On top of a vacuum pump's 230 V motor sits a box for its electrics, shaken all day and earthed. At a point 28 mm from its middle toward the pump, the motor's five leads rise out of a well 26 mm wide and 10 mm deep, through a grommet made for a 16 mm hole in a 2.5 mm wall; M5 screws stand ±23 mm along and ±26 mm across from there. One long side takes a rocker switch (cut-out 22 × 30 mm) and a C14 inlet (27.5 × 20 mm, screws 40 mm apart). Inside go a terminal strip with screws 54 mm apart, a 66 × 36 × 30 mm capacitor, another 70 mm long in a 38 mm high clip, a fuse holder, four tie mounts and two earth terminals, all on M4 screws. A lid with four M4 screws closes the top; 3,000 a year.

Eleven screw points inside decide the process. Die cast in A380, they come as bosses in one shot, and the metal box carries the earth.

The box is 184 × 131 × 50.5 mm, which leaves 10 mm above the 38 mm clip. Floor and walls are 2.5 mm, as the grommet wants, with 1.5° of draft. The bosses are 9 mm wide and all end 14 mm above the underside, high enough to drill and tap beside the walls; a cored lead 7.5 mm deep guides each drill. The two earth bosses are masked from paint.

A collar round the lead hole, 25.7 mm wide and 3 mm high, drops into the motor's well and centres the box before its four screws go in. The lid's screws stand in the corners, at ±85.5 and ±60 mm. The cut-outs for switch and inlet are milled after casting, square to the leaning wall, so the die needs no slides.

The part in build123d (millimetres):

```python
"""Switch box."""

from functools import cache
from math import cos, radians, sin, tan
from build123d import *

PITCH = {3: 0.5, 4: 0.7, 5: 0.8, 6: 1, 8: 1.25}
CLEAR = {3: 3.4, 4: 4.5, 5: 5.5, 6: 6.6, 8: 9}
SMALL_TAP = (4, 7.2)


def square(half_x, half_y, x=0, y=0):
    return [(x + i * half_x, y + j * half_y) for i, j in ((-1, -1), (1, -1), (1, 1), (-1, 1))]


BOX_SIZE = (184, 131, 50.5)
BOX_R = 6
BOX_WALL = 2.5
BOX_DRAFT = 1.5
LID_SCREWS = square(85.5, 60)
BOX_SCREWS, LEAD_X, LEAD_D, BOSS_D, BOSS_TOP = square(23, 26, x=-28), -28, 16, 9, 14  # the bosses are tall enough to be drilled beside the walls
BOSS_CORE = (3.2, 7.5)  # a tapered lead for the tap drill is cast in each
STRIP_SCREWS, CAPACITOR_SCREWS, FUSE_SCREW, EARTH_SCREWS = [(-74, 31), (-20, 31)], [(53, 52), (70, -39)], (-35, -51), [(38, -46), (-77, -22)]
MOUNTS = [((-20, -22), 90), ((-72, 8), 180), ((-3, 47), 180), ((-51, -7), 33)]
BOX_COLLAR = (20, 25.7, 3, 0.3)  # inside, outside, height and taper; it centres the box in that well
SWITCH_AT, SWITCH_CUT, MAINS_AT, MAINS_CUT, MAINS_PITCH = (-59, 23.5), (22, 30), (-2.5, 23), (27.5, 20), 40
BOX_HOLES, BOX_HOLE_D, CUT_R = [(75, 42), (56, 8)], 3, 2
ABOVE = (Align.CENTER, Align.CENTER, Align.MIN)
BELOW = (Align.CENTER, Align.CENTER, Align.MAX)


def bore(plane, spots, d, depth):
    """Holes that go in against the plane's normal, or along it if depth is negative."""
    with Locations(plane), Locations(*spots):
        Cylinder(d / 2, abs(depth), align=BELOW if depth > 0 else ABOVE, mode=Mode.SUBTRACT)


def tap_drill(d, depth, pitch=None):
    """Diameter and depth of the drilled hole under a thread."""
    pitch = pitch or PITCH[d]
    return round(d - pitch + 0.01, 1), depth + 1.7 * pitch * (1 if depth > 0 else -1)


def tapped(plane, spots, d, depth, pitch=None):
    bore(plane, spots, d, depth)
    bore(plane, spots, *tap_drill(d, depth, pitch))


def boss(plane, spots, d, height, draft=3):
    """Round bosses of diameter d at their top."""
    with Locations(plane), Locations(*spots):
        Cone(d / 2 + height * tan(radians(draft)), d / 2, height, align=ABOVE)


def turned(points):
    """A body of revolution about z from (radius, z) corners."""
    with BuildPart() as body:
        with BuildSketch(Plane.XZ):
            Polygon(*points, align=None)
        revolve(axis=Axis.Z)
    return body.part


BOX_FRONT = Plane(origin=(0, BOX_SIZE[2] * tan(radians(BOX_DRAFT)) - BOX_SIZE[1] / 2, 0), x_dir=(1, 0, 0), z_dir=(0, -cos(radians(BOX_DRAFT)), -sin(radians(BOX_DRAFT))))
FITTING_SCREWS = [*STRIP_SCREWS, *CAPACITOR_SCREWS, FUSE_SCREW]
BOX_BOSSES = [*FITTING_SCREWS, *EARTH_SCREWS, *[place for place, _ in MOUNTS]]
MAINS_SCREWS = [(MAINS_AT[0] + k * MAINS_PITCH / 2, MAINS_AT[1]) for k in (-1, 1)]


def tray(size, radius, draft, edge):
    """A drafted block, widest at z = 0, that reaches down by size[2]."""
    with BuildPart() as block:
        with BuildSketch():
            RectangleRounded(*size[:2], radius)
        extrude(amount=-size[2], taper=draft)
        fillet(block.faces().sort_by(Axis.Z)[0].edges(), edge)
    return block.part


@cache
def box_room():
    floor = Plane.XY.offset(BOX_WALL)
    with BuildPart() as bosses:
        boss(floor, BOX_BOSSES, BOSS_D, BOSS_TOP - BOX_WALL, 4)
        with BuildSketch(Plane.XY.offset(BOSS_TOP)), Locations(*BOX_BOSSES):
            Circle(BOSS_CORE[0] / 2)
        extrude(amount=-BOSS_CORE[1], taper=3.5, mode=Mode.SUBTRACT)
        for x, y in LID_SCREWS:
            with BuildSketch(floor), Locations((x * (1 + 6 / abs(x)), y * (1 + 6 / abs(y)))):
                RectangleRounded(22.5, 22.5, 5.5)
            extrude(amount=BOX_SIZE[2], taper=BOX_DRAFT)
    with BuildPart() as room:
        with Locations((0, 0, BOX_SIZE[2])):
            add(tray([v - k * BOX_WALL for v, k in zip(BOX_SIZE, (2, 2, 1))], BOX_R - BOX_WALL, BOX_DRAFT, 1))
        add(bosses.part, mode=Mode.SUBTRACT)
    return room.part


def box_casting():
    inner, outer, height, taper = BOX_COLLAR[0] / 2, BOX_COLLAR[1] / 2, *BOX_COLLAR[2:]
    with BuildPart() as box:
        with Locations((0, 0, BOX_SIZE[2])):
            add(tray(BOX_SIZE, BOX_R, BOX_DRAFT, 2.5))
        with Locations((LEAD_X, 0)):
            add(turned([(inner, 0), (inner + taper, -height), (outer - taper, -height), (outer, 0)]))
        add(box_room(), mode=Mode.SUBTRACT)
    return box.part


with BuildPart() as box:
    add(box_casting())
    tapped(Plane.XY.offset(BOX_SIZE[2]), LID_SCREWS, *SMALL_TAP)
    tapped(Plane.XY.offset(BOSS_TOP), BOX_BOSSES, *SMALL_TAP)
    bore(Plane.XY, BOX_SCREWS, CLEAR[5], -BOX_WALL)
    bore(Plane.XY, [(LEAD_X, 0)], LEAD_D, -BOX_WALL)
    with BuildSketch(BOX_FRONT):
        for spot, size in ((SWITCH_AT, SWITCH_CUT), (MAINS_AT, MAINS_CUT)):
            with Locations(spot):
                RectangleRounded(*size, CUT_R)
    extrude(amount=-2 * BOX_WALL, mode=Mode.SUBTRACT)
    bore(BOX_FRONT, MAINS_SCREWS, CLEAR[3], 2 * BOX_WALL)
    bore(BOX_FRONT, BOX_HOLES, BOX_HOLE_D, 2 * BOX_WALL)

result = box.part
```
